A flat servo lies in a pocket under a drone's left wing. This part closes the pocket flush with the skin and holds the servo in.

Datum: centre of the opening; x along the elevon's hinge, outboard, y aft.
- The opening is 44 x 52 mm (x by y), with 5 mm corners, in the wing's gently curved underside.
- The servo's two lugs are 2 mm thick, with 2.5 mm holes at (4, 18) and (4, -20). Their lower faces lie about 7 mm inside the outer skin. Above them are posts for 2.2 mm tapping screws, 9.5 long.
- The servo's arm, 2 mm thick, comes out at x = 15. It turns about a shaft at y = 6 and sweeps 8 mm each way where it passes the skin.

At stall the servo gives 0.55 N m, which is 14.5 N up on one lug and down on the other. Rain and grit come from below. 60 a year.

One pair of screws can do both jobs. Each passes through the cover and a servo lug into the post above, so the cover clamps the servo and needs no fixings of its own.

Two bosses of 6.6 mm reach up from the skin to the lugs. The screw heads sit in 4.8 mm recesses with 3 mm of nylon between head and lug, so the 14.5 N goes straight through the boss in compression and the thin skin carries only air load. The heads stay below the surface.

The cover is cut from the wing's own surface, so it is flush by shape. It is powder-printed PA12 with a 0.8 mm skin, and stands on edge in the printer to stay flat. A gap of 0.3 mm all round allows for paint and shrinkage.

The arm gets a slot of 24 x 4 mm: 1 mm free on each face, and about 4 mm beyond its sweep at each end. A wider slot would only let in more grit.

CAD program (CadQuery, mm):

```python
"""Servo cover left, drawn in its place on the drone: x runs outboard along the span, y aft, z up, from an origin on the centreline.
HINGE is the frame along the elevon's hinge; in it the centre of the opening, the brief's datum, lies at x and y of COVER_AT."""

import math
import cadquery as cq

CHORD_Z = 60
ROOT_X = 232
PANEL_X = 270
TIP_X = 585
WING = [
    (ROOT_X, -153, 106, -74, 22, 10, 0.5, 0, 7),
    (TIP_X, 5, 220, 70, 17.5, 8, 0.5, 8, 7),
]
WASHOUT_PIVOT = 0.7  # share of the chord
SKIN = 0.8
GAP = 0.3
HINGE_ROOT, HINGE_TIP, HINGE_Z = (PANEL_X, 80), (TIP_X, 187), 64.6
HINGE = cq.Plane(
    origin=(*HINGE_ROOT, HINGE_Z),
    xDir=(TIP_X - PANEL_X, HINGE_TIP[1] - HINGE_ROOT[1], 0),
    normal=(0, 0, 1),
)
LINK_X = 88
ARM_T = 2
SERVO_Y = -105
SERVO_Z = -6.5
SERVO = 30
SERVO_SHAFT = 8
SERVO_LUG = 2
SERVO_X = LINK_X - ARM_T - 2
SERVO_SCREWS = [(SERVO_X - 8, SERVO_Y + SERVO_SHAFT + 4), (SERVO_X - 8, SERVO_Y + SERVO_SHAFT - SERVO - 4)]
COVER = (44, 52)
COVER_AT = (LINK_X - 16, SERVO_Y - 6)
COVER_SEAT = SERVO_Z - 4
PLY_HOLE = 2.5


def through(rows, s):
    """The row at station s, on straight lines through the two given rows."""
    a, b = rows
    t = (s - a[0]) / (b[0] - a[0])
    return [p + (q - p) * t for p, q in zip(a[1:], b[1:])]


def ordinate(row, y, side):
    """The aerofoil's upper (1) or lower (-1) side: an ellipse up to the crest, a cubic behind it.
    The underside stays full and then rises, which gives a tailless wing the reflex that trims it"""
    nose, tail, crest, height, depth, edge, washout, _ = row
    peak = height if side > 0 else depth
    if y < crest:
        z = peak * math.sqrt(max(1 - ((crest - y) / (crest - nose)) ** 2, 0))
    else:
        v = (y - crest) / (tail - crest)
        z = peak - (peak - edge) * (1.5 * v ** 2 - 0.5 * v ** 3 if side > 0 else v ** 3)
    return side * z + washout * ((y - nose) / (tail - nose) - WASHOUT_PIVOT)


def section(rows, s, wall=0):
    """The aerofoil at station s, parallel to the YZ plane; with wall, the room inside it."""
    def spot(station, t):
        row = through(rows, station)
        y = row[0] + (row[1] - row[0]) * (1 - math.cos(t * math.pi / 2))
        return cq.Vector(y, ordinate(row, y, 1 if t > 0 else -1))

    nose, tail, *_, solid = through(rows, s)
    last = math.acos(solid / (tail - nose)) * 2 / math.pi if wall else 1
    points = []
    for t in (last * k / 16 for k in range(-16, 17)):
        point = spot(s, t)
        if wall:
            along = (spot(s, t + 0.002) - spot(s, t - 0.002)).normalized()
            inward = cq.Vector(along.y, -along.x)
            point += inward * (wall * math.hypot(1, (spot(s + 0.5, t) - spot(s - 0.5, t)).dot(inward)))
        points.append(point)
    return (
        cq.Workplane("YZ", origin=(s, 0, CHORD_Z))
        .spline(points, parameters=list(range(33)))
        .close()
        .val()
    )


def wing(wall=0):
    sections = [section(WING, x, wall) for x in (ROOT_X - 6, TIP_X + 6)]
    return cq.Workplane(obj=cq.Solid.makeLoft(sections, True))


def level(z):
    """A workplane at height z in the hinge's frame."""
    return cq.Workplane(HINGE).workplane(offset=z)


def cover_prism(play, top=SERVO_Z):
    """The servo cover's outline, through the wing's underside."""
    return (
        level(top)
        .center(*COVER_AT)
        .rect(COVER[0] + 2 * play, COVER[1] + 2 * play)
        .extrude(-20)
        .edges("|Z")
        .fillet(5 + play)
    )


def make_servo_cover_left():
    """Flush in the underside; its two screws also clamp the servo's lugs"""
    posts = level(SERVO_Z - SERVO_LUG / 2).pushPoints(SERVO_SCREWS).circle(6.6 / 2).extrude(-20)
    room = wing(SKIN).cut(posts)
    heads = level(COVER_SEAT).pushPoints(SERVO_SCREWS).circle(2.4).extrude(-10)
    holes = level(COVER_SEAT).pushPoints(SERVO_SCREWS).circle(PLY_HOLE / 2).extrude(5, both=True)
    slot = level(SERVO_Z).center(LINK_X - ARM_T / 2, SERVO_Y).slot2D(24, 4, 90).extrude(-20)
    return wing().intersect(cover_prism(-GAP)).cut(room).cut(heads).cut(holes).cut(slot)


result = make_servo_cover_left()
```
